We need a corner piece for the frame of a heavy-lift drone. Two aluminium box beams, both 80 mm high and flush top and bottom, butt together at 90°. Plates above and below already tie them in plan. Your piece stands in the inside corner and ties the upright walls, which are 3 to 7 mm thick.

Measured from the corner line, each wall is unbroken for at least 23 mm; then lightening windows begin. The beams are closed, so you can work from the outside only. At full thrust 1,800 N passes upward through each corner, shared by two of these pieces: take 900 N on each and ignore the plates. It lives outdoors in rain. We use 320 a year, and there is no welding.

A bent angle does this with one cut and one fold. I take 2 mm 5052-H32 sheet, laser-cut and then bent, because it stands an inside radius of 2 mm, equal to its thickness. The part is black anodised against weather.

Each leg is 22 mm long, which stays on the 23 mm of solid wall. The height of 76 mm leaves 2 mm free at top and bottom, clear of the plates.

The closed beams call for blind rivets. Each leg has two 4.1 mm holes for 4 mm rivets, 14 mm from the corner and 44 mm apart in height. That leaves 8 mm to the leg's edge, two rivet diameters. Of the 900 N each rivet carries 450 N directly. The 14 mm offset adds 900 x 14 / 44 = 286 N across, so about 530 N in all, against 2.5 kN for a structural rivet.

CAD program (CadQuery, mm):

```python
"""Square gusset."""

import cadquery as cq

RIVET_HOLE = 4.1
GUSSET_T, GUSSET_H, GUSSET_R, GUSSET_RIVET_Z, GUSSET_EDGE = 2, 76, 2, 22, 8
GUSSET_RIVET = 14  # the rivets' distance from the corner

leg = GUSSET_RIVET + GUSSET_EDGE
gusset = (
    cq.Workplane("XY")
    .polyline([(0, 0), (leg, 0), (leg, GUSSET_T), (GUSSET_T, GUSSET_T), (GUSSET_T, leg), (0, leg)])
    .close()
    .extrude(GUSSET_H / 2, both=True)
    .edges(cq.selectors.NearestToPointSelector((GUSSET_T, GUSSET_T, 0)))
    .fillet(GUSSET_R)
    .edges(cq.selectors.NearestToPointSelector((0, 0, 0)))
    .fillet(GUSSET_R + GUSSET_T)
)

# the rivet holes of both legs
rivets = [(GUSSET_RIVET, -GUSSET_RIVET_Z), (GUSSET_RIVET, GUSSET_RIVET_Z)]
for plane in ("XZ", "YZ"):
    holes = cq.Workplane(plane).pushPoints(rivets).circle(RIVET_HOLE / 2).extrude(GUSSET_T + 1, both=True)
    gusset = gusset.cut(holes)

result = gusset
```
